Behind each finger of a robotic hand a small ball screw stands parallel to an upright spine. Design the bracket that holds the screw's bearings.

- The screw's axis is 7.5 mm from the spine's outer face.
- That face has a level groove 0.8 mm deep, 7.05 mm high and 30.2 mm wide, with R2.6 corners. Two M2 screws come through it at mid-height, 10.5 mm either side of the screw's plane, and stand 3 mm out of its floor.
- Bearings: a pair, 8 mm outside and 6 mm long together, fitted from below. Inner rings are 5.5 mm outside and turn.
- A clamp plate from below must press on the outer rings, not on the bracket. Its two M2 screws stand 6.5 mm from the axis, on a line at 45° to the spine.
- Two 4.52 mm sleeves slide up and down through the bracket, 9 mm either side of the axis.
- Thrust: 170 N, up or down.
- 30 a year.

Thrust tries to tip the bracket off the spine. About its edge, 170 N × 8.3 mm over a 3.5 mm lever puts about 200 N on each M2 screw, which is modest. 6061 will do, milled and anodised.

The block is 7 mm thick, and its back edge sits in the groove, so the groove and not the screws takes the thrust directly. The bearing seat is bored in the same set-up as that edge, to keep the screw parallel to the spine.

The seat is 8 mm across and 5.9 mm deep, so the pair stands 0.1 mm proud for the clamp plate. Above it a 1.1 mm lip with a 6.6 mm hole stops the outer rings and clears the inner ones. Its shear is only 170 / (π × 8 × 1.1) = 6 MPa.

Holes of 5.2 mm clear the sleeves. They leave about 0.7 mm of wall at the rounded outer end, thinning to 0.3 mm at the bevelled top rim; this wall carries no load.

The model, in build123d:

```python
"""Bearing shelf: the bracket, drawn in its place on the hand.

X runs outward from the hand's axis: the spine's outer face is at X = 44, the screw's axis at X = 51.5. Z is up, and the underside is at Z = 33.2.
"""

from build123d import *

SIDES = (1, -1)
LEAD_IN = 0.3
RIM_BEVEL = 0.4
PITCH = {2: 0.4, 2.5: 0.45, 3: 0.5, 4: 0.7, 5: 0.8, 7: 0.75, 8: 1}
BEARING_TIER = (16.2, 23.2)
SPINE_IN = 39
SPINE_OUT = 44
SHELF_TAP = 3.7
GROOVE_DEPTH = 0.8
BEARING_D, BEARING_WIDTH, BEARING_PROUD, LIP_D = 8, 3, 0.1, 6.6  # the pair stands proud of its seat, so that the clamp plate presses on the outer rings
CAP_THICK = 2
CAP_SCREW_R = 6.5
CAP_ANGLE = 45
CAP_TAP = 4.6
ROOT_SCREW_R, ROD_T, TIP_SCREW_R, TIP_RISE = 13, 7.5, 51.5, 17
BEARING_SEAT = 2 * BEARING_WIDTH - BEARING_PROUD
BEARING_H = BEARING_TIER[0] - BEARING_PROUD
RAIL_T = 10.5
SHELF_HALF = 12.5
SHELF_CENTRE = 49.5
COLUMN_OUT = SHELF_CENTRE + SHELF_HALF
BEARING_SHELF = tuple(h + TIP_RISE for h in BEARING_TIER)
GUIDE_T = 9
SLEEVE_WAY = 5.2


def facing(point, direction):
    """A place whose Z points along direction: the mouth of a hole, or the seat of a screw."""
    return Plane(point, z_dir=direction).location


def mid(tier):
    return sum(tier) / 2


DRIVES = [Pos(ROOT_SCREW_R, ROD_T), Pos(ROOT_SCREW_R, -ROD_T), Pos(TIP_SCREW_R, 0, TIP_RISE)]
FLIP = Rot(180, 0, 0)
BEARING_SEATS = [d * Pos(0, 0, BEARING_TIER[0]) * FLIP for d in DRIVES]
CAP = DRIVES[2] * Pos(0, 0, BEARING_H) * Rot(0, 0, CAP_ANGLE) * FLIP
CAP_HOLES = [Pos(s * CAP_SCREW_R, 0, CAP_THICK) for s in SIDES]
CAP_TAPS = [CAP * p * Pos(0, 0, -CAP_THICK - BEARING_PROUD) for p in CAP_HOLES]
GUIDE_HOLES = [Pos(TIP_SCREW_R, s * GUIDE_T) for s in SIDES]


def shelf_holes(shelf, r, t, way):
    return [facing((r, s * t, mid(shelf)), (way, 0, 0)) for s in SIDES]


SHELF_SCREW_HOLES, SHELF_TAPS = (shelf_holes(BEARING_SHELF, r, RAIL_T, -1) for r in (SPINE_IN, SPINE_OUT - GROOVE_DEPTH))
UNDER = (Align.CENTER, Align.CENTER, Align.MAX)


def bore(d, depth):
    Cylinder(d / 2, depth, align=UNDER, mode=Mode.SUBTRACT)


def funnel(d, mouth):
    Cone(d / 2, mouth / 2, (mouth - d) / 2, align=UNDER, mode=Mode.SUBTRACT)


def seat(d, depth, lead_in=LEAD_IN):
    """A reamed hole with its lead-in."""
    bore(d, depth)
    funnel(d, d + 2 * lead_in)


def tapped(d, depth):
    """A blind thread, and the tap drill's hole beyond it."""
    bore(d, depth)
    bore(d - PITCH[d], depth + 2 * PITCH[d])


def bearing_seat(thick):
    """Bored from below, up to a lip that takes the screw's upward thrust."""
    seat(BEARING_D, BEARING_SEAT)
    bore(LIP_D, thick)


def span(x0, x1, y0, y1, mode=Mode.ADD):
    with Locations(((x0 + x1) / 2, (y0 + y1) / 2)):
        Rectangle(abs(x1 - x0), abs(y1 - y0), mode=mode)


def shelf(tier, start, end):
    with BuildPart() as block:
        with BuildSketch(Plane.XY.offset(tier[0])):
            span(start, SHELF_CENTRE, -SHELF_HALF, SHELF_HALF)
            with Locations((SHELF_CENTRE, 0)):
                Circle(SHELF_HALF)
            span(start, end, -SHELF_HALF, SHELF_HALF, Mode.INTERSECT)
        extrude(amount=tier[1] - tier[0])
        chamfer(block.edges().group_by(Axis.Z)[-1].sort_by(Axis.X)[1:], RIM_BEVEL)
    return block.part


low, high = BEARING_SHELF
with BuildPart() as block:
    add(shelf(BEARING_SHELF, SPINE_OUT - GROOVE_DEPTH, COLUMN_OUT))
    with Locations(*SHELF_TAPS):
        tapped(2, SHELF_TAP)
    with Locations(BEARING_SEATS[2]):
        bearing_seat(high - low)
    with Locations(*CAP_TAPS):
        tapped(2, CAP_TAP)
    with Locations(*[p * Pos(0, 0, high) for p in GUIDE_HOLES]):
        bore(SLEEVE_WAY, high - low)

result = block.part
```
